Two of these, facing each other, form the sides of a 1,820 mm carton conveyor, 530 mm wide outside; 200 a year, and one piece should serve on either side. From mid-length and the floor (mm), each holds fourteen 60 mm rollers at 130 pitch by M8 axle screws at 515 high, stands on 50 square legs that end at 440 high, 858 either way, and takes guide brackets or a guard (M6 pairs at 0 and ±650, 505 and 535 high). One side also needs a terminal box hung below (M5 at -100 and -20, 37 in from the outer face), the other a carton sensor on top (M4 at 801 and 819, 16 in), and both an emergency stop box (M5 at 745 and 785, 480 high, with its lead at 765, 464 high). Cartons of 100 kg, 28 kg of rollers and a 12 kg motor tray load the pair.

A channel, open toward the rollers, gives every fitting a flat face. It is laser-cut from 3 mm 304 with all its holes, then bent twice.

- The web runs from 440 to 560 mm. It starts on the legs and ends 15 mm above the rollers, so a carton that drifts meets an edge.
- The lower flange is 50 mm, the width of a leg, and also holds the terminal box.
- The upper flange is 26 mm, enough for the sensor, and passes 12 mm above the rollers.
- Each piece has the holes for both sides' fittings. Turned half round, it serves opposite, and a few holes stay empty. That saves a second drawing and stock number.

Half of 140 kg is 687 N, taken as spread over the 1,716 mm between the legs. This gives 687 x 1.716 / 8 = 147 N m, about 9 MPa, and a sag of some 0.2 mm.

CAD program (CadQuery, mm):

```python
"""Conveyor side."""

import cadquery as cq

CONVEYOR_W, SIDE_Z0, SIDE_Z1, SIDE_T, SIDE_FLANGES = 530, 440, 560, 3, (50, 26)
ROLLERS = 14
ROLLER_PITCH = 130
ROLLER_Z = 515
POST_PITCH = 650
POST_Z = 520
STOP_BOX_X = 765
STOP_BOX_Z = 480
CONVEYOR_L = ROLLERS * ROLLER_PITCH
CLEAR = {3: 3.4, 4: 4.5, 5: 5.5, 6: 6.6, 8: 9, 10: 11, 12: 13.5, 14: 15.5, 16: 17.5}
SIDES = (-1, 1)

SIDE_Y = CONVEYOR_W / 2
BEND_R = 2 * SIDE_T  # outside of the bends
POST_SCREW_ZS, SENSOR_X, SENSOR_SCREWS, SENSOR_Y = (-15, 15), CONVEYOR_L / 2 - 100, (-9, 9), SIDE_Y - 16
TERMINAL_X, TERMINAL_SCREWS, TERMINAL_Y = -60, (-40, 40), 37 - SIDE_Y
SIDE_AXLE_HOLES = [((k + 0.5) * ROLLER_PITCH - CONVEYOR_L / 2, ROLLER_Z) for k in range(ROLLERS)]
SIDE_TERMINAL_HOLES = [(TERMINAL_X + x, TERMINAL_Y) for x in TERMINAL_SCREWS]
SIDE_POST_HOLES = [(k * POST_PITCH, POST_Z + z) for k in (-1, 0, 1) for z in POST_SCREW_ZS]
SIDE_SENSOR_HOLES = [(SENSOR_X + x, -SENSOR_Y) for x in SENSOR_SCREWS]
SIDE_STOP_HOLES = [(STOP_BOX_X + s * 20, STOP_BOX_Z) for s in SIDES]
SIDE_LEAD_HOLE = (STOP_BOX_X, STOP_BOX_Z - 16)


def web_holes(points, d):
    """The cutters of holes through the upright web."""
    return cq.Workplane("XZ", origin=(0, -SIDE_Y, 0)).pushPoints(points).circle(d / 2).extrude(-SIDE_T)


def flange_holes(points, d, z):
    """The cutters of holes through a flange whose underside is at z."""
    return cq.Workplane("XY", origin=(0, 0, z)).pushPoints(points).circle(d / 2).extrude(SIDE_T)


side = (
    cq.Workplane("YZ", origin=(-CONVEYOR_L / 2, 0, 0))
    .moveTo(SIDE_FLANGES[1] - SIDE_Y, SIDE_Z1)
    .lineTo(BEND_R - SIDE_Y, SIDE_Z1)
    .tangentArcPoint((-SIDE_Y, SIDE_Z1 - BEND_R), relative=False)
    .lineTo(-SIDE_Y, SIDE_Z0 + BEND_R)
    .tangentArcPoint((BEND_R - SIDE_Y, SIDE_Z0), relative=False)
    .lineTo(SIDE_FLANGES[0] - SIDE_Y, SIDE_Z0)
    .lineTo(SIDE_FLANGES[0] - SIDE_Y, SIDE_Z0 + SIDE_T)
    .lineTo(BEND_R - SIDE_Y, SIDE_Z0 + SIDE_T)
    .tangentArcPoint((SIDE_T - SIDE_Y, SIDE_Z0 + BEND_R), relative=False)
    .lineTo(SIDE_T - SIDE_Y, SIDE_Z1 - BEND_R)
    .tangentArcPoint((BEND_R - SIDE_Y, SIDE_Z1 - SIDE_T), relative=False)
    .lineTo(SIDE_FLANGES[1] - SIDE_Y, SIDE_Z1 - SIDE_T)
    .close()
    .extrude(CONVEYOR_L)
)

side = (
    side
    .cut(web_holes(SIDE_AXLE_HOLES, CLEAR[8]))
    .cut(flange_holes(SIDE_TERMINAL_HOLES, CLEAR[5], SIDE_Z0))
    .cut(web_holes(SIDE_POST_HOLES, CLEAR[6]))
    .cut(flange_holes(SIDE_SENSOR_HOLES, CLEAR[4], SIDE_Z1 - SIDE_T))
    .cut(web_holes(SIDE_STOP_HOLES, CLEAR[5]))
    .cut(web_holes([SIDE_LEAD_HOLE], 12.5))
)

result = side
```
